A cable core is joined to a circuit board by pushing it, unstripped, into a metal terminal. Heights in mm from the pocket floor on which the terminal stands.

- Solid copper, 0.405 to 0.644 thick, insulation 0.9 to 1.2. The core's centre ends 5.1 above the floor and crosses the pocket's thin direction.
- Pocket: 0.40 × 2.15 at the floor, widening to 2.28 at 7.4. A wall closes the space at 8.1.
- The plastic mustn't carry the lasting contact force.
- Below the floor: a passage 0.40 × 1.15, then a board from 1.2 to 2.8 down with a plated hole of 0.95. Free space continues to 4.2 down.
- No heat may be used to join it to the board.
- Pushing a core in takes up to 16 N; the floor, not the board, should bear it.
- 1.5 A, indoors, gas-tight for life; 8,000,000 a year.

Eight million a year suits a progressive die. The strip is phosphor bronze 0.35 thick, for spring and conductivity, finished in nickel and tin.

The slot is 0.28 wide, 69% of the thinnest copper, so even that spreads the tines. A V, 1.1 wide and 1.3 deep, slices the insulation first; the core ends 1.0 below it.

The thickest copper asks for 0.18 a side at the core, and more at the tips. A straight blank 2.1 wide would leave 0.09 in the pocket and jam. The tines taper to 1.5, which leaves 0.39, so the bronze alone presses on the copper.

Shoulders 2.1 wide stand on the floor and take the wiring force. Below them the tail bulges to 1.1 round an open eye. It passes the 1.15 passage, measures 1.15 across its corners and springs into the 0.95 hole without solder.

CAD program (CadQuery, mm):

```python
"""IDC fork."""

import cadquery as cq

HOUSING_L = 13.7
LEAD = 0.7
BOARD_T = 1.6
IDC_T, IDC_W, IDC_L = 0.35, 2.1, 7.4
IDC_TIP_W = 1.5  # the tines taper, so that they spread clear of the pocket's walls and press the copper by themselves
IDC_SLOT, IDC_SLOT_L, IDC_MOUTH_W, IDC_MOUTH_L = 0.28, 4.7, 1.1, 1.3
IDC_SEAT = 16.5
TAIL_W, TAIL_NECK, TAIL_POINT = 1.1, 0.8, 0.4  # a needle eye, drawn free: the board's hole squeezes it, and lets nose and neck pass
TAIL_WEB, TAIL_LAND, TAIL_EYE_L, TAIL_EYE_R = 0.3, 0.6, 2.2, 0.1
TAIL_L, TAIL_EYE_Y = IDC_SEAT - HOUSING_L + LEAD, HOUSING_L + BOARD_T / 2 - IDC_SEAT


def tail_flank():
    """One side of the tail's bulge, from nose to neck; it is widest in the middle of the board."""
    steps = ((TAIL_NECK, -TAIL_EYE_L), (TAIL_W, -TAIL_LAND), (TAIL_W, TAIL_LAND), (TAIL_NECK, TAIL_EYE_L))
    return [(width / 2, TAIL_EYE_Y + length / 2) for width, length in steps]


def eye_outline():
    """The opening that lets the tail spring in the board's hole."""
    half = [(x - TAIL_WEB, y) for x, y in tail_flank()]
    return half + [(-x, y) for x, y in reversed(half)]


def idc_outline():
    """The fork's blank, from the tail's point round the tines; its shoulders lie at y = 0."""
    half = [(TAIL_POINT / 2, -TAIL_L), *tail_flank(), (TAIL_NECK / 2, 0), (IDC_W / 2, 0), (IDC_W / 2, IDC_L - IDC_SLOT_L), (IDC_TIP_W / 2, IDC_L)]
    return half + [(-x, y) for x, y in reversed(half)]


eye = cq.Workplane("XY").polyline(eye_outline()).close().extrude(IDC_T).edges("|Z").fillet(TAIL_EYE_R)

# the slot that bites the copper, and the V that slices the insulation
tip = cq.Workplane("XY", origin=(0, IDC_L, 0))
slot = tip.slot2D(2 * IDC_SLOT_L, IDC_SLOT, 90).extrude(IDC_T)
mouth = (
    tip.polyline([(IDC_MOUTH_W / 2, 0), (-IDC_MOUTH_W / 2, 0), (-IDC_SLOT / 2, -IDC_MOUTH_L), (IDC_SLOT / 2, -IDC_MOUTH_L)])
    .close()
    .extrude(IDC_T)
)

idc = cq.Workplane("XY").polyline(idc_outline()).close().extrude(IDC_T).cut(eye).cut(slot).cut(mouth)

result = idc
```
